Upper end piece of a wheel suspension spring in a serving robot. It holds the spring down, lets a fitter set the preload, and ends the wheel's upward travel.

Heights are measured from the spring's moving lower seat, with the wheel level:
- coil spring, 30 mm outside, 2.5 mm wire, from 0 to 70 mm, pressing with 42 N;
- the seat swings on an arm, and at full upward travel it has shifted 4.3 mm across the rod;
- fixed M8 rod on the spring's axis, reaching past its top, with room for a lock nut;
- rubber buffer on the rod inside the spring, 18 mm across and 22 mm long, its lower end at 11.2 mm. The seat meets it there, and this piece must back it up;
- force through the buffer at full travel: at most 220 N, from half the loaded robot on one wheel.

Indoor use, some damp. 300 a year.

One turned piece can do all three jobs. A 32 mm flange, 4 mm thick, covers the 30 mm spring. Below it a nose reaches down to the buffer, whose top lies at 11.2 + 22 = 33.2 mm. The nose is therefore 70 − 33.2 = 36.8 mm long.

The coils leave 25 mm inside. I make the nose 22 mm for its first 8 mm, which gives 1.5 mm all round with the wheel level and still guides the spring.

Further down, that play is too small at full upward travel. The spring is then 59 mm long and leans by 4.3 mm, so at the nose's end its coils move about 4.3 × 36.8 / 59 = 2.7 mm and would rub on a 22 mm nose. From 10 mm below the flange to its end the nose is therefore 18 mm across. That gives 3.5 mm there and still covers the whole 18 mm buffer. A short cone joins the two diameters, so that no coil catches on a step. Close to the seat the coils move up to 4.3 mm and can press 0.8 mm into the buffer's side; being rubber, it gives way.

The M8 thread runs through the flange and 10 mm into the nose. That is 14 mm of engagement, ample for 220 N. The rest is bored to 9 mm, so the tap doesn't have to cut the full length. One turn shifts the preload by 1.25 mm of spring length, and the stop by as much, so the wheel's travel is checked afterwards, with the buffer against the nose. With a plain round flange the piece would turn with the lock nut and lose its setting, so the flange has two flats 30 mm apart, by which a thin spanner holds it. They lie flush with the spring's outside, so the flange still covers it. Free-cutting steel suits a piece that is nearly all lathe work; zinc keeps the thread free.

The part in build123d (millimetres):

```python
"""Spring cap. Screws down the guide rod to set the preload; its nose backs up the buffer.

Drawn upside down: z = 0 is the flange's face on the spring, 70 mm above the seat, and z runs down the nose.
CHASSIS_Z, SEAT_Z and LOWER_BUFFER_Z are heights above the floor."""

from build123d import *

CLEAR = {3: 3.4, 4: 4.5, 5: 5.5, 6: 6.6, 8: 9}  # clearance drills
CHASSIS_Z, CHASSIS_T = 70, 4
CHASSIS_TOP = CHASSIS_Z + CHASSIS_T
SWING_T = 6
SEAT_Z = 120
SPRING_D = 30
SPRING_WIRE = 2.5
SPRING_L = 70
BUFFER_L = 22
CAP_FLANGE = (32, 4)
NUT_H = 6.8
LOWER_BUFFER_Z = CHASSIS_TOP + NUT_H
BUFFER_GAP = SEAT_Z - SWING_T - LOWER_BUFFER_Z - BUFFER_L
CAP_L, CAP_NOSE, CAP_THREAD = SPRING_L - BUFFER_GAP - BUFFER_L, SPRING_D - 2 * SPRING_WIRE - 3, 10
CAP_TIP, CAP_TIP_FROM, CAP_FLATS = 18, 10, 30  # the nose's slim end, clear of the leaning coils, and where it starts; across the flange's flats


def turned(*profile):
    """A round piece from its (diameter, z) corners."""
    with BuildPart() as piece:
        with BuildSketch(Plane.XZ):
            with BuildLine():
                Polyline(*[(d / 2, z) for d, z in profile], close=True)
            make_face()
        revolve(axis=Axis.Z)
    return piece.part


(flange, t), nose = CAP_FLANGE, CAP_NOSE

with BuildPart() as cap:
    add(turned((8, -t), (flange, -t), (flange, 0), (nose, 0), (nose, CAP_TIP_FROM - (nose - CAP_TIP) / 2), (CAP_TIP, CAP_TIP_FROM), (CAP_TIP, CAP_L),
               (CLEAR[8], CAP_L), (CLEAR[8], CAP_THREAD), (8, CAP_THREAD - 0.3)))
    Box(CAP_FLATS, 2 * flange, 2 * (CAP_L + t), mode=Mode.INTERSECT)  # two flats, to hold the cap while its lock nut is tightened

result = cap.part
```
